- Closes a drone's battery case for good once the cells are in.
- Datum: centre of the case; x aft, y right.
- The case's rim is flat, 139 x 77.4 mm outside with 2 mm corners, and 1.2 mm wide.
- A power plug stands up through the lid at x −44.5, y −24.5. It is 8 mm in x and 16 in y, with its two corners toward +y cut off by 2.2 mm. It is sealed in with adhesive.
- A sponge seal, 2.3 mm wide, is glued on top of the lid round the plug. The mating socket squeezes it from 1.5 mm to 1.
- A circuit module lies underneath from x −67 to −33. It is fixed to the cells and takes the plug's pull.
- A self-adhesive membrane, 10 mm across, must even out the pressure and let gas escape if a cell fails.
- Little height is available; about a millimetre.
- Splash and brief flooding with sea water.
- One per aircraft, 100 a year.

Since the module takes the pull of the plug, the lid is only a skin: it keeps water out and carries a seal. The membrane keeps inside and outside at one pressure, so a thin sheet won't bulge. I use 0.8 mm polycarbonate, which is tough, insulates above live straps and bonds along the narrow rim.

It is flat, so the laser cuts it in one pass, outline and both openings together. The outline follows the case, corners included, to use the full 1.2 mm of rim for adhesive.

The plug's opening copies its shape, cut corners and all, with 0.1 mm all round for the adhesive. The plug can then go in only one way.

For the membrane I cut a 6 mm hole, which leaves it a 2 mm ring to stick to. The hole sits at x 30 on the centreline, well clear of the module, so gas from a failing cell finds it open.

CAD program (CadQuery, mm):

```python
"""Battery lid. The membrane over its hole evens the pressure, and bursts if a cell vents."""

import cadquery as cq

GLUE = 0.1  # bond line
PACK_STATION = 138.5
PACK_SIZE = (139, 77.4, 24)
PACK_LID = 0.8
POWER_PLUG, POWER_PLUG_STATION, POWER_PLUG_Y = (8, 16), 94, -24.5  # XT60
PACK_VENT = (30, 6)


def pad(length, width, thick, radius=4):
    return (
        cq.Workplane("XY")
        .box(length, width, thick, centered=(True, True, False))
        .edges("|Z")
        .fillet(radius)
    )


PACK_PLUG = (POWER_PLUG_STATION - PACK_STATION, POWER_PLUG_Y, 0)


def plug_outline(margin):
    """XT60: two corners are cut off, as a key."""
    return (
        cq.Sketch()
        .rect(POWER_PLUG[0] + 2 * margin, POWER_PLUG[1] + 2 * margin)
        .vertices(">Y")
        .chamfer(2.2 + 0.6 * margin)
        .reset()
    )


plug_hole = (
    cq.Workplane("XY", origin=PACK_PLUG)
    .placeSketch(plug_outline(GLUE))
    .extrude(PACK_LID)
)

result = (
    pad(*PACK_SIZE[:2], PACK_LID, 2)
    .cut(plug_hole)
    .faces(">Z")
    .workplane(origin=(PACK_VENT[0], 0, 0))
    .hole(PACK_VENT[1])
)
```
